Design the turning ring of a robot joint's crossed roller bearing, 2,000 a year. Depths are from its top face. Forty 4 mm rollers run on a 51.5 mm circle at 9.9, inside an outer ring of 52.5 bore; a fixed face lies at 13.9. A lip seal for a 49 mm land covers 1 to 6, and is fitted from above. A toothed output ring sits on top, with a 38.495 spigot 2.6 long, a 39.3 collar on its first 0.6, and a 38.3 x 0.6 O-ring below the collar. Four M3 x 8 screws on a 44 mm circle at 45°, 135°, 225° and 315° reach 5.2 deep, and a 2 mm dowel at 30° reaches 2.5. A fixed barrel flexes inside, up to 36.5 across. Side and tilting loads put 247 N on one roller and 0.86 kN on one screw. The inside is greased.

The raceway needs hard bearing steel and the screws need threads that can be tapped, so the ring is 100Cr6 turned from tube, with only the raceway hardened. Raceway, seal land and bore are then ground.

The bore is 38.5 mm and centres the spigot. Above it a 39.4 mm gland squeezes the O-ring, which stands 39.69 across on its spigot. A 20° cone, 0.6 deep, opens the mouth to 39.84, so the O-ring enters without meeting an edge. The outside also narrows from 49 to 48 mm over the last millimetre, to lead in the seal's lip. That is only the end of a lead-in: for a 49 mm land it should start at 45.5 mm, but the threads reach out to 47. So the seal must be fitted over a tapered sleeve, set on the top face, that widens from 45.5 mm or less to 48 and continues the cone.

Threads are 6 mm deep and their drill 7.5, which leaves about 1.5 mm of steel above the raceway. The price of fitting gland, threads and cone into one width is about 0.5 mm of wall on each side of the threads at the top face.

CAD program (build123d, mm):

```python
"""Inner ring. z runs up from its lower face; the top face, from which the brief gives depths, is at z = 13.2."""

import math
from build123d import *

ROUND = "round"
LEAD, BREAK = 0.3, 0.15  # lead-in chamfer; broken edge
PITCH = {2: 0.4, 2.5: 0.45, 3: 0.5}
DOWEL_CLEAR = 2.1
COVER_H = 10.5
HOUSING_H = 37.5
ADAPTER_T = 3.2
BRIM_T = 2.4
OUTER_H = 14.1
INNER_PROUD = 1
Z_ADAPTER = COVER_H + HOUSING_H
Z_BRIM = Z_ADAPTER + ADAPTER_T
Z_OUTER = Z_BRIM + BRIM_T
Z_FIXED_FACE = Z_OUTER + OUTER_H
Z_SPLINE = Z_FIXED_FACE + INNER_PROUD
OUTPUT_PCD = 44
SLOT_ANGLES = [45, 135, 225, 315]
OUTPUT_DOWEL_ANGLE = 30
OUTPUT_DOWEL_SUNK = 2.5
ROLLER_PCD = 51.5
ROLLER_D = 4
RING_GAP = 1
INNER_RACE_D = ROLLER_PCD - RING_GAP
INNER_D, INNER_BORE, INNER_H, INNER_RACE_H, INNER_THREAD = 49, 38.5, 13.2, 6.4, 6
RACE_HALF = ROLLER_D / math.sqrt(2)
RELIEF_W, RELIEF_DEPTH = 1.1, 3
Z_INNER, Z_RACE = Z_SPLINE - INNER_H, Z_OUTER + 5.2
OUTPUT_CONE = 1
SPLINE_GLAND_H = 0.9
SPLINE_GLAND_D = 39.4
GLAND_CONE_H, GLAND_CONE_ANGLE, GLAND_CONE_BLEND = 0.6, 20, 0.5  # the gland's lead-in, with rounded edges, to ISO 3601-2
GLAND_MOUTH_D, GLAND_DEPTH = SPLINE_GLAND_D + 2 * GLAND_CONE_H * math.tan(math.radians(GLAND_CONE_ANGLE)), GLAND_CONE_H + SPLINE_GLAND_H
DOWN = (Align.CENTER, Align.CENTER, Align.MAX)


def around(pcd, angles, z=0):
    """Places on a pitch circle, each with its x pointing outward."""
    return [Rot(0, 0, a) * Pos(pcd / 2, 0, z) for a in angles]


def contour(section):
    """A section with its chamfers and fillets worked out: (radius, z, centre of the arc that ends there or None)."""
    points, out = [Vector(d / 2, z) for d, z, *_ in section], []
    for k, (point, (_, _, *edge)) in enumerate(zip(points, section)):
        back, ahead = (points[k - 1] - point).normalized(), (points[(k + 1) % len(points)] - point).normalized()
        if not edge:
            out.append((point.X, point.Y, None))
            continue
        half = math.acos(back.dot(ahead)) / 2
        leg = edge[0] / math.tan(half) if ROUND in edge else edge[0]
        start, end, centre = point + back * leg, point + ahead * leg, point + (back + ahead).normalized() * edge[0] / math.sin(half)
        out += [(start.X, start.Y, None), (end.X, end.Y, (centre.X, centre.Y) if ROUND in edge else None)]
    return out


def half_section(section):
    """The sketch that is revolved about z."""
    points = contour(section)
    with BuildSketch(Plane.XZ) as sketch:
        with BuildLine():
            for (*start, _), (*end, centre) in zip(points[-1:] + points, points):
                a, b = Vector(*start), Vector(*end)
                if centre:
                    c = Vector(*centre)
                    ThreePointArc(a, c + ((a + b) / 2 - c).normalized() * (a - c).length, b)
                elif (b - a).length > 1e-6:
                    Line(a, b)
        make_face()
    return sketch.sketch


def race(d, z, side):
    """The V raceway in a face of diameter d, with the grinding relief at its root, from below; side is 1 in the outer ring."""
    flank = RACE_HALF - abs(d - ROLLER_PCD) / 2
    edge, root = ROLLER_PCD + side * (2 * RACE_HALF - RELIEF_W), ROLLER_PCD + side * 2 * RELIEF_DEPTH
    return [(d, z - flank), (edge, z - RELIEF_W / 2), (root, z - RELIEF_W / 2), (root, z + RELIEF_W / 2), (edge, z + RELIEF_W / 2), (d, z + flank)]


def tap_drill(size):
    return round(size - PITCH[size], 2)


def drill_depth(size, thread):
    return thread + 3 * PITCH[size]


def blind(d, depth):
    Cylinder(d / 2, depth, align=DOWN, mode=Mode.SUBTRACT)


def tapped(size, thread):
    blind(size, thread)
    blind(tap_drill(size), drill_depth(size, thread))


INNER_RACE = race(INNER_RACE_D, Z_RACE - Z_INNER, -1)
INNER_DOWEL_DEPTH = OUTPUT_DOWEL_SUNK + 0.3
INNER_SECTION = [(INNER_BORE, 0, 0.5), (INNER_RACE_D, 0, LEAD), *INNER_RACE, (INNER_RACE_D, INNER_RACE_H), (INNER_D, INNER_RACE_H + 0.5),
                 (INNER_D, INNER_H - OUTPUT_CONE), (INNER_D - OUTPUT_CONE, INNER_H), (GLAND_MOUTH_D, INNER_H, BREAK, ROUND),
                 (SPLINE_GLAND_D, INNER_H - GLAND_CONE_H, GLAND_CONE_BLEND, ROUND), (SPLINE_GLAND_D, INNER_H - GLAND_DEPTH), (INNER_BORE, INNER_H - GLAND_DEPTH)]

with BuildPart() as ring:
    revolve(half_section(INNER_SECTION), Axis.Z)
    with Locations(*around(OUTPUT_PCD, SLOT_ANGLES, INNER_H)):
        tapped(3, INNER_THREAD)
    with Locations(*around(OUTPUT_PCD, [OUTPUT_DOWEL_ANGLE], INNER_H)):
        blind(DOWEL_CLEAR, INNER_DOWEL_DEPTH)

result = ring.part
```
